The clamping beam of a folding machine bows upward in the middle when the sheet pushes back with 120 kN, and two of these parts form a flat V truss on the rear face of its sloping front plate to hold it straight. Measured from the middle of that plate's upper edge, a 27 mm adjusting screw stands up along the slope with its axis 20 mm off the rear face, and its point, coned at 28 degrees, ends 92 mm above the edge in the crotch of the V, where it is welded; the plate reaches 400 mm down, and a brace 55 mm wide, centred 330 mm to each side, meets it from 102 mm below the edge. If the truss acts as a rigid third support, it takes 5/8 of the load, 75 kN, and along the 60 degree slope the screw pushes with 75 / sin 60° = 87 kN; 300 pieces a year are needed.

Both bars are pulled by the screw that pushes up between them. At 28 degrees each takes 87 / (2 × sin 28°) = 93 kN, and flat bar of 50 × 25 mm then sees 93,000 / 1250 = 74 MPa. The screw's axis lies 20 mm off the plate and the bar's middle only 12.5 mm, so the pull can also bend the bar, with up to 93,000 × 7.5 / (50 × 25² / 6) = 134 MPa, which makes 208 MPa in all. S355 of this thickness yields at 345 MPa, a margin of about 1.7, and welds to the plate.

The angle follows the screw's cone, but the round point touches each bar's flat edge along one line only, and the screw overhangs the bars' outer face by 20 + 13.5 - 25 = 8.5 mm; the weld round the point has to hold it in the crotch. The bar still passes 4 mm above the brace's nearest corner; a steeper one would soon run into it.

Only two saw cuts are needed. The inner end is mitred at 28 degrees, so that the two bars meet on the middle line. The outer end is cut at 60 degrees, which makes its edge 100 mm long instead of 50 and gives a longer weld where the pull enters the plate. With a length of 843 mm that end lies about 250 mm below the plate's edge.

The part in FreeCAD (millimetres):

```python
"""Upper truss bar.

The origin is the tip of the V, 149 mm above the middle of the plate's upper edge, at half the bar's thickness.
x runs along the bar's upper side, which in place slopes down and outward at 28 degrees.
"""

import FreeCAD as App
import Part
from FreeCAD import Vector
from math import radians, tan


def tand(a):
    return tan(radians(a))


TRUSS_W = 50
TRUSS_T = 25
TOP_TRUSS_ANGLE = 28
TOP_TRUSS_L = 843

length = TOP_TRUSS_L
angle = TOP_TRUSS_ANGLE
end = 60

corners = [
    Vector(0, 0, -TRUSS_T / 2),
    Vector(length, 0, -TRUSS_T / 2),
    Vector(length - TRUSS_W * tand(end), -TRUSS_W, -TRUSS_T / 2),
    Vector(TRUSS_W * tand(angle), -TRUSS_W, -TRUSS_T / 2),
]
outline = Part.makePolygon(corners + corners[:1])
piece = Part.Face(outline).extrude(Vector(0, 0, TRUSS_T))

result = piece
Part.show(result)
```
